In a walker's lifting linkage, flat aluminium links lie side by side, 8 mm apart, and turn on shouldered steel pins. This piece fills the gap at a pivot, together with a 1.5 mm plastic thrust washer (22 mm outside, 16.5 mm inside) on the turning link's face.

The pin has a 13.94 mm journal in the turning link. It steps down to 9.96 mm where the washer ends, goes on through a 10 mm hole in the second link and is pulled tight by an M8 nut. The piece sits on the thin part and is clamped between the step and the second link. The load is 2,300 N, acting 13 mm from the second link's face. During assembly the piece must hold the pin in its link before the nut is on. Ten per walker, 500 a year.

The load tries to tip the pin in the second link with 2,300 N × 13 mm = 30 N m. If a 14 mm shoulder sat straight on that link, its edge would press with about 180 MPa. A 22 mm face brings this down to about 30 MPa, and it also backs the thrust washer over its full width.

The length is what the gap leaves: 8 − 1.5 = 6.5 mm.

At the pin's own step the face is still small. There the moment is 2,300 N × 6.5 mm = 15 N m, or about 90 MPa at the edge, on top of the nut's clamping. I choose 7075-T6 for that, which is far harder to dent than soft alloys and stays light.

The bore is 9.93 mm, 0.03 mm under the pin, so the piece presses on and keeps the pin captive. Turned and bored from bar, with 0.5 mm lead-ins.

CAD program (CadQuery, mm):

```python
"""Link spacer."""

import cadquery as cq

LEAD_IN = 0.5
LINK_GAP = 8
LINK_BUSH = (14, 16, 22)
THRUST_WASHER_T = 1.5
SLIP_FIT = 0.04
PRESS_FIT = 0.03  # keeps each pin with its link until its nut is on
LINK_SHANK_D = 10

LINK_SPACER_L = LINK_GAP - THRUST_WASHER_T


def spacer(d, bore, length):
    """A ring from z = 0 up, its bore with a lead-in at each end."""
    return (
        cq.Workplane("XY")
        .circle(d / 2)
        .circle(bore / 2)
        .extrude(length)
        .edges("%CIRCLE")
        .edges(cq.selectors.RadiusNthSelector(0))
        .chamfer(LEAD_IN)
    )


LINK_SPACER = (LINK_BUSH[2], LINK_SHANK_D - SLIP_FIT - PRESS_FIT, LINK_SPACER_L)

result = spacer(*LINK_SPACER)
```
